Design the shaft that drives the rack of a hand sausage stuffer. x runs along the shaft from the rack's axis.

- Rack: 22 mm wide, module 2, 20 degrees, pitch line 12.6 mm from the shaft's axis. One turn should move it about 75 mm.
- Bearings: 18 mm bores at x = 12 to 34 and 59 to 71. The first one's flanged face at x = 12 takes end thrust.
- A gear with an 18 mm bore sits at x = 34.5 to 56.5, held by a 5 mm cross pin at x = 51.5. The pin lines up with a pinion tooth and with a land between two spline grooves.
- Frame: a wall at x = 71 to 73, with a 16 mm hole that the shaft passes through.
- Crank: its mouth is at x = 75.5, with a socket 18.5 mm deep for a 13.8 mm end with six round grooves, 4 mm wide, centred on a 14.2 mm circle.

The shaft goes in from the rack end through both bearings and the gear. Worst torque from gear to rack is 62 Nm. It runs in grease. We build 3,000 a year.

A travel of 75 mm a turn on module 2 means 12 teeth (2π x 12 = 75.4 mm). So few teeth would be undercut, so the profile is shifted by 0.3, which also gives the 12.6 mm to the pitch line. The pinion is cut in one piece with the shaft and is 24 mm wide, 1 mm past the rack on each side.

Everything beyond the pinion steps down so that it passes the bores: a 17.96 mm journal, then the 13.8 mm splined end, which stops at x = 94 at the socket's floor.

The pinion is overhung. 62 Nm / 12 mm = 5.2 kN, or 5.5 kN along the tooth normal; times 23 mm to the middle of the first bearing that is 127 Nm, about 220 MPa in bending. Case-hardened 16MnCr5 bears that and gives hard teeth and journals.

It is turned, splined, hobbed, cross-drilled 5 mm, hardened, ground on the journal and nickel-plated. A small relief at the shoulder lets the wheel run out, and the tooth ends slope back so that only the plain shoulder meets the bearing.

CAD program (FreeCAD, mm):

```python
"""Fast shaft. It lies along Z, with z = 0 at the rack's axis: z here is the brief's x."""

import FreeCAD as App
import Part
from FreeCAD import Vector
from math import acos, cos, degrees, pi, radians, sin, tan

SPAN = 142
INSIDE = SPAN / 2
RACK_PINION = (2, 12, 0.3)
SPLINES = 6
SPLINE_D = 13.8
SPLINE_L = 22
GROOVE_CIRCLE = 14.2
SPLINE_GROOVE = 4
PRESSURE, BACKLASH = radians(20), 0.12
FAST_END = 94
MID_BUSH = (18, 24, 22)
PINION_W = 24
PIN_D = 5
PIN_Z = 17
CENTRE_HOLE = 2
PLAY = 0.04
END_PLAY = 0.5
WHEEL_X = PINION_W / 2 + MID_BUSH[2] + END_PLAY
RELIEF_R, RELIEF_UNDER = 1, 0.5
FAST_RELIEFS = [(MID_BUSH[0] - RELIEF_UNDER, PINION_W / 2 + RELIEF_R)]
CRANK_ANGLE = 300
PIN_ANGLE = 360 - CRANK_ANGLE  # the cross pin lines up with a tooth and a spline land


def turned(corners):
    """A body of revolution about Z, from corners (r, z)."""
    points = [Vector(r, 0, z) for r, z in corners]
    face = Part.Face(Part.makePolygon(points + points[:1]))
    return face.revolve(Vector(0, 0, 0), Vector(0, 0, 1), 360)


def tip_d(module, count, shift):
    return module * (count + 2 + 2 * shift)


def root_d(module, count, shift):
    return module * (count - 2.5 + 2 * shift)


def polar(r, angle):
    return r * cos(radians(angle)), r * sin(radians(angle))


def flank(module, count, shift):
    """Points (radius, degrees from the tooth's middle) up one involute flank."""
    base, root, tip = module * count / 2 * cos(PRESSURE), root_d(module, count, shift) / 2, tip_d(module, count, shift) / 2 + 0.1
    half = (pi / 2 + 2 * shift * tan(PRESSURE) - BACKLASH / module) / count + tan(PRESSURE) - PRESSURE
    radii = [max(base, root) + (tip - max(base, root)) * k / 4 for k in range(5)]
    return [(r, degrees(half - tan(acos(base / r)) + acos(base / r))) for r in radii]


def spline(points):
    curve = Part.BSplineCurve()
    curve.interpolate(points)
    return curve.toShape()


def tooth_gaps(gear, z0, z1):
    """What the hob takes out between z0 and z1, leaving a tooth on +X."""
    side, root, step = flank(*gear), root_d(*gear) / 2, 360 / gear[1]
    near = [Vector(*polar(r, a), z0) for r, a in side]
    far = [Vector(*polar(r, step - a), z0) for r, a in side]
    floor = [Vector(*polar(root, a), z0) for a in (side[0][1], step / 2, step - side[0][1])]
    outside = Vector(*polar(side[-1][0] + 1, step / 2), z0)
    outline = Part.Wire([
        spline(near),
        Part.makeLine(near[-1], outside),
        Part.makeLine(outside, far[-1]),
        spline(far[::-1]),
        Part.makeLine(far[0], floor[2]),
        Part.Arc(floor[2], floor[1], floor[0]).toShape(),
        Part.makeLine(floor[0], near[0]),
    ])
    gap = Part.Face(outline).extrude(Vector(0, 0, z1 - z0))
    return [gap.rotated(Vector(0, 0, 0), Vector(0, 0, 1), k * step) for k in range(gear[1])]


def splined_end(end):
    return [(SPLINE_D / 2, end - 1), (SPLINE_D / 2 - 1, end)]


def splined_shaft(profile, reliefs):
    """A turned shaft with a centre hole and splines at its end, and a grinding relief (diameter, z) at each shoulder."""
    end = profile[-1][1]
    shaft = turned([(0, profile[0][1]), *profile, (CENTRE_HOLE, end), (0, end - CENTRE_HOLE)])
    for d, z in reliefs:
        shaft = shaft.cut(Part.makeTorus(d / 2 + RELIEF_R, RELIEF_R, Vector(0, 0, z)))
    grooves = [
        Part.makeCylinder(
            SPLINE_GROOVE / 2,
            SPLINE_L,
            Vector(*polar(GROOVE_CIRCLE / 2, (k + 0.5) * 360 / SPLINES), end - SPLINE_L),
        )
        for k in range(SPLINES)
    ]
    return shaft.cut(grooves)


def fast_shaft_profile():
    """The tooth ends slope back, so that only the plain shoulder under them meets the bush."""
    r, root, tip, w = (MID_BUSH[0] - PLAY) / 2, root_d(*RACK_PINION) / 2, tip_d(*RACK_PINION) / 2, PINION_W / 2
    return [(tip - 1, -w), (tip, 1 - w), (tip, w - 1), (root, w), (r, w), (r, INSIDE - 1.5), (r - 1, INSIDE - 0.5), (SPLINE_D / 2, INSIDE - 0.5), *splined_end(FAST_END)]


def on_pin(z, out):
    """On the spring pin's axis, so far out from the shaft's, for a gear whose face lies at z. Local z points the way the pin goes in."""
    return App.Placement(
        Vector(*polar(out, PIN_ANGLE), z + PIN_Z),
        App.Rotation(Vector(0, 0, 1), Vector(*polar(-1, PIN_ANGLE), 0)),
    )


pin_hole = Part.makeCylinder(PIN_D / 2, 2 * MID_BUSH[0])
pin_hole.Placement = on_pin(WHEEL_X, MID_BUSH[0])

shaft = (
    splined_shaft(fast_shaft_profile(), FAST_RELIEFS)
    .cut(tooth_gaps(RACK_PINION, -PINION_W / 2, PINION_W / 2))
    .cut(pin_hole)
    .removeSplitter()
)

result = shaft
Part.show(result)
```
